Wheels on a construction-kit robot have to stay put along their axles, and a small collar does that. The axles are crosses, 4.7 mm over arms 1.85 mm thick. One collar fits between a beam's face and a wheel's hub, 4.1 mm apart. Three more, stacked on an upright axle, fill an 11.85 mm gap and carry the robot's tail. The beams' holes have counterbores 6.2 mm across, and the collar must bear on the face round them. The axial load is at most the robot's weight, 8.3 N. Pupils slide it on and off by hand. The robot uses twelve, so 1.2 million a year.

The gaps set the length: at 3.9 mm, one collar has 0.2 mm to spare beside the wheel, and three make 11.7 mm in the 11.85 mm gap. The diameter is 7.4 mm. Less its 0.25 mm edge radius, that still leaves a flat ring outside the 6.2 mm counterbore.

It is moulded in acetal, which gives a little and slides without galling. A plain tight cross hole would turn every small size error into a stuck or loose collar. So the hole is free, 4.8 mm across, and only two ribs 0.6 mm wide pinch one pair of arms, by 0.05 mm. I estimate that it slides at about 20 N, against the 8.3 N asked; that is to be tested. Both mouths are countersunk by 0.3 mm.

The mould parts along the axis and also forms a groove 1.5 mm wide and 0.5 mm deep round the middle. A slide from each end makes half the hole.

The model, in build123d:

```python
"""Half bush."""

from build123d import *

LEAD_IN = 0.3
AXLE_D = 4.7
AXLE_ARM = 1.85
CROSS_TIP_PLAY, CROSS_ARM_PLAY, CROSS_RIB_W = 0.1, 0.04, 0.6  # a cross hole is free on its axle, whose flanks carry the torque
BUSH_FIT = 0.05
BUSH_D, BUSH_L, BUSH_WAIST, BUSH_GROOVE = 7.4, 3.9, 6.4, 1.5


def outline(*corners):
    """A polygon; a third number rounds that corner."""
    points = [c[:2] for c in corners]
    turn = sum(a[0] * b[1] - a[1] * b[0] for a, b in zip(points, points[1:] + points[:1]))
    with BuildSketch() as s:
        Polygon(*(points if turn > 0 else points[::-1]), align=None)
        for x, y, *r in corners:
            if r:
                fillet(s.vertices().sort_by_distance((x, y, 0))[0], r[0])
    return s.sketch


def turned(*profile):
    """An (r, z) profile revolved about Z."""
    with BuildPart() as p:
        revolve(Plane.XZ * outline(*profile), Axis.Z)
    return p.part


def both_ends(half):
    return [*half, *[(r, -z, *rest) for r, z, *rest in half[::-1] if z]]


def cross(d, arm):
    with BuildSketch() as s:
        Rectangle(d + 1, arm)
        Rectangle(arm, d + 1)
        Circle(d / 2, mode=Mode.INTERSECT)
    return s.sketch


def axle_seat(fit=None):
    """The section of a cross hole; with a fit, it has a rib at each end of one slot."""
    with BuildSketch() as s:
        add(cross(AXLE_D + CROSS_TIP_PLAY, AXLE_ARM + CROSS_ARM_PLAY))
        if fit:
            Rectangle(2 * AXLE_D, CROSS_RIB_W, mode=Mode.SUBTRACT)
            add(cross(AXLE_D - fit, AXLE_ARM))
    return s.sketch


def short_cross_hole(fit, length):
    """An axle hole through a thin hub, countersunk at both ends."""
    r, end = AXLE_D / 2 - 0.1, length / 2
    with BuildPart() as p:
        extrude(axle_seat(fit), length, both=True)
        for flip in (0, 180):
            add(Rot(flip, 0, 0) * turned((0, end - LEAD_IN), (r, end - LEAD_IN), (r + 2 * LEAD_IN, end + LEAD_IN), (0, end + LEAD_IN)))
    return p.part


with BuildPart() as p:
    add(turned(*both_ends([(0, BUSH_L / 2), (BUSH_D / 2, BUSH_L / 2, 0.25), (BUSH_D / 2, BUSH_GROOVE / 2), (BUSH_WAIST / 2, BUSH_GROOVE / 4)])))
    add(short_cross_hole(BUSH_FIT, BUSH_L), mode=Mode.SUBTRACT)

result = p.part
```
